One pin carries both the forearm and a levelling lever at a palletizing robot's elbow. Along it, from the lower arm's middle, the arm's ears run from −230 to −160 (bore 150 mm, closed by a cap that reaches in to −222) and from 160 to 230 (a sleeve of 120 bore). The bearing cones, all of 120 bore, stand at −138 to −100, 100 to 138, 262 to 300 and 365 to 403, and a lip seal for a 150 mm shaft lies just outside the first. An end cap with its floor at 413 must be drawn toward the near end, so that cones and spacers are clamped in one stack. The forearm loads its near bearing with up to 225 kN, the lever pulls up to 45 kN at 332, and fitters must get it out again; 30 a year.

Everything from the first cone outward has a 120 bore, so the pin goes in from the near side as one straight journal of 119.98. The whole pin is 631 long and ends 2 short of the cap's floor.

Its near end is a collar of 149.96, 82 long. The collar fills the ear, gives the seal its land and stops against the first cone. One M16 in the far end then pulls the whole stack between collar and cap. The collar is free to slide in its ear, so the clamping doesn't strain the fork. A 7 mm cone at its inner end opens the seal's lip.

The near bearing sits 76 from the ear's middle: at most 225 × 0.076 = 17.1 kN m, or 101 MPa in a 120 mm bar. The lever gives 45 × 0.137 = 6.2 kN m, 36 MPa. Pre-hardened 42CrMo4 bears this with ease, and needs no heat treatment after turning. Journal and collar are ground in one holding.

CAD program (FreeCAD, mm):

```python
"""Elbow pin. It stands on its collar's outer end: z = 0 lies at -220 from the lower arm's middle, and z runs toward the far end."""

import math
import FreeCAD as App
import Part
from FreeCAD import Vector


def turned(profile):
    """A profile of (radius, level), revolved about the z axis."""
    points = [Vector(r, 0, z) for r, z in profile]
    face = Part.Face(Part.makePolygon(points + points[:1]))
    return face.revolve(Vector(0, 0, 0), Vector(0, 0, 1), 360)


LEAD = 1  # lead-in chamfers
SLIP = 0.04  # play on a diameter

# An ISO 355 tapered roller bearing with the lip seal that closes its bore
BORE = 120
LIP = 150
SEAL = 15
INSET = SEAL + 2

ELBOW_EYE, LEVER_EYE = (-155, 155), (245, 420)
ELBOW_FORK = (-230, 230)
CAP_SPIGOT = 8
PIN_FLOAT = 2
LIP_LEAD = (2.5, 7)

journal = (BORE - SLIP / 2) / 2
land = (LIP - SLIP) / 2
pin_start = ELBOW_FORK[0] + CAP_SPIGOT + PIN_FLOAT

# The pin's collar floats in the near ear, carries the seal and bears on the cone;
# one screw draws the cones between it and the far cap.
collar = ELBOW_EYE[0] + INSET - pin_start
length = LEVER_EYE[1] - INSET + 8 - pin_start
pin = turned([
    (0, 0),
    (land - LEAD, 0),
    (land, LEAD),
    (land, collar - LIP_LEAD[1]),
    (land - LIP_LEAD[0], collar),
    (journal, collar),
    (journal, length - LEAD),
    (journal - LEAD, length),
    (0, length),
])

# M16 hole, tapped to its depth
d, pitch, depth = 16, 2, 30
core = (d - pitch) / 2
drilled = depth + 3 * pitch  # The drill's full diameter goes three pitches past a thread.
to_tip = drilled + core / math.tan(math.radians(59))
hole = turned([
    (0, length + 1),
    (d / 2, length + 1),
    (d / 2, length - depth),
    (core, length - depth),
    (core, length - drilled),
    (0, length - to_tip),
])

result = pin.cut(hole)
Part.show(result)
```
